A card's ejector lever must lock when shut and stay open when swung out. This latch rides in the lever and is worked by one finger. Sizes in mm from its own dowel; "outboard" is away from the card.

- The dowel is 2.5 across. The lever's pocket is 11.6 tall.
- A fixed tooth lies 30.6 to the rear, from 1.2 inboard to 1.6 outboard. Its face slopes by 5°. It is 11.2 tall, centred in the pocket's height, and 1° of draft leans its face back from 30.6 at the top to 30.8 at the foot.
- A tug on the shut lever loads the latch endwise with 570 N.
- It must free the tooth within a 5° turn, when its outboard end is pulled forwards.
- With the lever open, it drops into a notch beside the tooth.
- Between 20.7 and 23.4 to the rear, it must stay less than 1.9 outboard when latched.
- A spring, 2.5 inside, pushes 5.4 in front of the dowel from a wall 9.9 inboard.
- The same part serves both ends of the card: 8,000 a year.

Loaded endwise, the pawl works as a strut between dowel and tooth. It is die-cast in zinc and chrome plated. The outline is the same above and below its middle plane, so one part turned over serves the other end.

The nose is 2.4 mm wide and overlaps the tooth by 2.0 mm. A 5° turn moves it 30.6 × sin 5° = 2.7 mm, which frees it with about 0.7 mm to spare. The tooth's slope has a tangent of 0.087, below the friction of dry metal, so load can't push the pawl out. A small nib on the nose drops into the open notch.

The shank is cranked inboard to stay out of the forbidden space. That puts it off the line of force. The tooth's draft also lets only the upper half of the nose bear, on average 2.8 mm above the middle plane. The neck beside the nib is narrowest, 1.6 mm, or 1.5 mm on average with draft, and its middle lies 0.64 mm off the line of force. It is only 2 mm from the tooth, too near for the load to spread, so its upper half, 5.6 mm tall, carries nearly all. At 570 N that is roughly 570 / (1.5 × 5.6) × (1 + 6 × 0.64 / 1.5) = 240 MPa, mostly in bending. Die-cast zinc yields at about 220 MPa, so the neck as drawn is too weak. The pawl must be injection-moulded from steel powder instead: in the same shape, sintered 17-4 PH steel yields at over 600 MPa.

A tab reaches 11.5 mm outboard for the finger. A 2.2 mm peg holds the spring. The height of 11.2 mm leaves 0.2 mm above and below.

The model, in FreeCAD:

```python
"""Pawl."""

from math import radians, tan
import FreeCAD as App
import Part
from FreeCAD import Vector

DRAFT = 1
PAWL_AT = (5.4, -30.6)
PAWL_H = 11.2
PAWL_BORE = 2.55
HEEL_X = -2.5
HEEL_Y = -5.4
SPIGOT_D = 2.2
SPIGOT_L = 2
WEDGE = tan(radians(5))
PAWL_L = -PAWL_AT[1] + PAWL_H / 2 * tan(radians(DRAFT))
NOSE = [(0.1, 20, 5), (0.1, 23.4, 1), (2, 26.2, 1), (2, PAWL_L + 2 * WEDGE), (-0.4, PAWL_L - 0.4 * WEDGE), (-0.4, 29.1), (0.4, 28.6),
        (-0.4, 26.4, 3), (-3, 23.2, 2)]
PAWL = [(HEEL_X, -7.2, 0.5), (0, -7.2, 1), (2, -4.6, 2), (8, -3.6, 5), (11.8, -5, 0.5), (10.5, -1, 4), (3, 1, 2), (2, 4, 3), *NOSE, (HEEL_X, 2)]


def rounded(z, corners, inset=0):
    """A polygon, drawn inset; a corner's third number is its radius before the inset."""
    corners = corners[-1:] + corners[:-1]  # start at the last corner, which is sharp
    points = [Vector(x, y, z) for x, y, *_ in corners]
    up = Vector(0, 0, 1)
    edges = []
    start = end = None
    for i, (x, y, *radius) in enumerate(corners):
        p = points[i]
        u = (p - points[i - 1]).normalize()
        v = (points[(i + 1) % len(points)] - p).normalize()
        m, n = up.cross(u), up.cross(v)  # inward normals of the two sides
        if radius:
            turn = u.getAngle(v)
            t = radius[0] * tan(turn / 2)
            a = p - u * t + m * inset
            b = p + v * t + n * inset
            rise = (b - a).Length / 2 * tan(turn / 4)
            middle = (a + b) * 0.5 + (u - v).normalize() * rise
            edges.append(Part.LineSegment(end, a).toShape())
            edges.append(Part.Arc(a, middle, b).toShape())
            end = b
        else:
            c = p + (m + n) * (inset / (1 + m.dot(n)))
            if i == 0:
                start = c
            else:
                edges.append(Part.LineSegment(end, c).toShape())
            end = c
    edges.append(Part.LineSegment(end, start).toShape())
    return Part.Wire(edges)


def drafted(corners, height):
    """An outline extruded up from the parting plane z = 0, with draft."""
    base = rounded(0, corners)
    top = rounded(height, corners, height * tan(radians(DRAFT)))
    return Part.makeLoft([base, top], True, True)


half = drafted(PAWL, PAWL_H / 2)
pawl = half.fuse(half.mirror(Vector(0, 0, 0), Vector(0, 0, 1)))
spigot = Part.makeCylinder(
    SPIGOT_D / 2, SPIGOT_L + 1, Vector(HEEL_X - SPIGOT_L, HEEL_Y, 0), Vector(1, 0, 0)
)
bore = Part.makeCylinder(PAWL_BORE / 2, 2 * PAWL_H, Vector(0, 0, -PAWL_H))

result = pawl.fuse(spigot).cut(bore)
Part.show(result)
```
